Job: keep a lift's counterweight on its guide rails. The datum is the counterweight's side face. The rail's blade is 5 mm thick and points at that face; its tip is 15 mm away, and the front of the rail's base is 60 mm away. The bolts of the rail's clips reach to 47 mm from the datum. The side face is 150 mm wide and has two M10 threads, 56 mm apart, one on each side of the blade.

The weight moves at 0.5 m/s, up to 60 round trips an hour over two shifts. Side load is small, about 250 N at each of the four guiding points. The distance between rails can be up to 1 mm out on each side. No grease, please: the pallets below carry packaging. 80 pieces a year.

Without grease and at light load, a plain plastic slider is enough; wheels would only add bearings. I choose acetal, which runs dry on steel and mills cleanly. At 80 a year a mould would not pay.

The block is 90 x 100 x 35 mm with one straight slot. The slot is 6 mm wide, which gives 0.5 mm play on each side of the blade. It is 21.5 mm deep, so its floor stays 1.5 mm off the tip and covers the 1 mm of rail error.

The blade is held over 20 mm of depth and 100 mm of length: 250 N on 2,000 mm² is 0.13 MPa.

Two 11 mm holes take M10 flange bolts, whose wide heads spare the plastic only if they are tightened gently. The usual 50 N m gives about 25 kN on 295 mm² under each head, or 85 MPa, and acetal yields near 65. So tighten them to 10 N m, which gives 5 kN and 17 MPa. Acetal also creeps under a bolt, so threadlocker must keep them from backing out. The heads end 44 mm from the datum, 3 mm clear of the clips' bolts.

The part in build123d (millimetres):

```python
"""Weight shoe."""

from build123d import *

SIDES = (-1, 1)
CLEAR = {6: 6.6, 8: 9, 10: 11, 12: 13.5, 16: 17.5, 18: 18.5, 20: 22, 24: 25}
TOWER_W = 1650
POST = (160, 160, 4)
FRONT_SPAN = TOWER_W - 2 * POST[0]
WEIGHT_RAIL = (50, 50, 5, 5)
WEIGHT_PAD = (150, 70, 15)
SHIM_T = 5
WEIGHT_RAIL_BASE = FRONT_SPAN / 2 - WEIGHT_PAD[2] - SHIM_T
WEIGHT_W = 1160
SHOE = (90, 100, 35)
SHOE_BOLTS = 56
SHOE_PLAY = 0.5
GAUGE_PLAY = 1.5
SHOE_SLOT = (WEIGHT_RAIL[2] + 2 * SHOE_PLAY, WEIGHT_W / 2 + SHOE[2] + GAUGE_PLAY - (WEIGHT_RAIL_BASE - WEIGHT_RAIL[1]))


def grid(w, h):
    """The corners of a w x h pattern, or the ends of a line if one is 0."""
    return sorted({(s * w / 2, t * h / 2) for s in SIDES for t in SIDES})


def block(x, y, z, mode=Mode.ADD):
    """A box on the piece being built, between the two values of x, y and z."""
    with Locations((sum(x) / 2, sum(y) / 2, sum(z) / 2)):
        Box(abs(x[1] - x[0]), abs(y[1] - y[0]), abs(z[1] - z[0]), mode=mode)


def plate(size, *holes, middle=(0, 0)):
    """A rectangular plate on z = 0. Each of holes is (diameter, spots)."""
    with BuildPart() as piece:
        with BuildSketch():
            with Locations(middle):
                Rectangle(*size[:2])
            for d, spots in holes:
                with Locations(*spots):
                    Circle(d / 2, mode=Mode.SUBTRACT)
        extrude(amount=size[2])
    return piece.part


with BuildPart() as piece:
    add(plate(SHOE, (CLEAR[10], grid(SHOE_BOLTS, 0))))
    block((-SHOE_SLOT[0] / 2, SHOE_SLOT[0] / 2), (-SHOE[1], SHOE[1]), (SHOE[2] - SHOE_SLOT[1], SHOE[2]), Mode.SUBTRACT)

result = piece.part
```
